Design the secondary of a window current transformer. The primary is one busbar carrying 1000 A. The secondary must deliver 5 A continuously to a 0.4 ohm meter circuit, in a closed case at 40 °C.

It goes on a paper-covered ring core. The ring's section is 11 x 24 mm. Its opening is 136 x 86 mm across the middle, about 413 mm round, with inner corners of 5 mm radius. All four limbs bow outward: the steel's inner faces have a radius of 540 mm on the long limbs and 240 mm on the short ones. Ribs that centre the coil in the case stand 1.9 mm off the paper inside the opening. Both ends of the wire come out on one long limb, toward terminals 22 mm either side of its middle. 20,000 coils are wound each year.

The ratio sets the count: 1000 / 5 = 200 turns. Spread evenly round the opening they lie about 2.1 mm apart, so a single open layer holds them all.

Enamelled copper wire of 1.3 mm has 1.33 mm² and carries 3.8 A/mm². At the inner corners the turns close up to about 1.5 mm, so there is little room for thicker wire. Each turn is about 73 mm long, which makes 14.6 m and 0.19 ohm cold. Warm, that loses roughly 6 W.

The layer takes 1.4 mm, which leaves 0.5 mm to the ribs. A ring shuttle lays the wire, since the core is closed, and varnish then locks the turns.

The model, in CadQuery:

```python
"""Winding. The room that one enamelled wire and its varnish fill, in a layer all round the ring"""

import cadquery as cq

CASE_X = 137
CASE_Y = 169
EYE_X, EYE_Y, EYE_R, LONG_BOW_R, SHORT_BOW_R = 88, 138, 6, 540, 240
CORE_BUILD = 9
CORE_H = 22
WRAP_T = 1  # crepe paper
PRIMARY_AMPS, SECONDARY_AMPS, WIRE_D = 1000, 5, 1.3
TURNS = PRIMARY_AMPS // SECONDARY_AMPS
LAYER_T, BED_T, CROWN_W = 1.4, 0.7, 1.2  # each turn stands as a flat crown out of the layer's room
OVER_WIRE = WRAP_T + LAYER_T  # from the steel to the coil's outside


def eye(out):
    """The core's opening, grown all round by out."""
    outline = cq.Sketch().rect(CASE_X, CASE_Y)
    for side in 1, -1:
        outline = (
            outline.push([(side * (LONG_BOW_R - EYE_X / 2), 0)])
            .circle(LONG_BOW_R + out, mode="i")
            .reset()
            .clean()
            .push([(0, side * (SHORT_BOW_R - EYE_Y / 2))])
            .circle(SHORT_BOW_R + out, mode="i")
            .reset()
            .clean()
        )
    return (
        outline.vertices()
        .filter(lambda v: abs(v.Center().y) > EYE_Y / 4)
        .fillet(EYE_R + out)
        .reset()
        .clean()
    )


def block(out, height):
    """The core's opening, grown all round by out, as a block of the given height."""
    return cq.Workplane("XY").placeSketch(eye(out)).extrude(height / 2, both=True)


def turn_places():
    """The turns, evenly spaced round the core's opening with x outward."""
    rim = eye(0).wires().val()
    places = []
    for n in range(TURNS):
        u = (n + 0.5) / TURNS
        point = rim.positionAt(u)
        outward = rim.tangentAt(u).cross(cq.Vector(0, 0, 1))
        if outward.dot(point) < 0:
            outward = outward * -1
        places.append(cq.Location(cq.Plane(point, outward, cq.Vector(0, 0, 1))))
    return places


def band(outer, inner, wide):
    """A band round a limb, from inner to outer off the steel; x = 0 is the core's inner face."""
    hollow = (
        cq.Workplane("XY")
        .box(CORE_BUILD + 2 * inner, wide, CORE_H + 2 * inner)
        .edges("|Y")
        .fillet(inner)
    )
    return (
        cq.Workplane("XY")
        .box(CORE_BUILD + 2 * outer, wide, CORE_H + 2 * outer)
        .edges("|Y")
        .fillet(outer)
        .cut(hollow)
        .translate((CORE_BUILD / 2, 0, 0))
    )


# The bed of the layer, outside and inside the wrapped ring
bed_h = CORE_H - 2 * WRAP_T
outer_bed = block(CORE_BUILD + WRAP_T + BED_T, bed_h).cut(block(CORE_BUILD + WRAP_T, CORE_H))
inner_bed = block(-WRAP_T, bed_h).cut(block(-WRAP_T - BED_T, CORE_H))

crown = band(OVER_WIRE, OVER_WIRE - WIRE_D, CROWN_W).solids().val()
crowns = cq.Workplane("XY").newObject([crown.moved(place) for place in turn_places()])

result = outer_bed.union(inner_bed).union(crowns, clean=False)
```
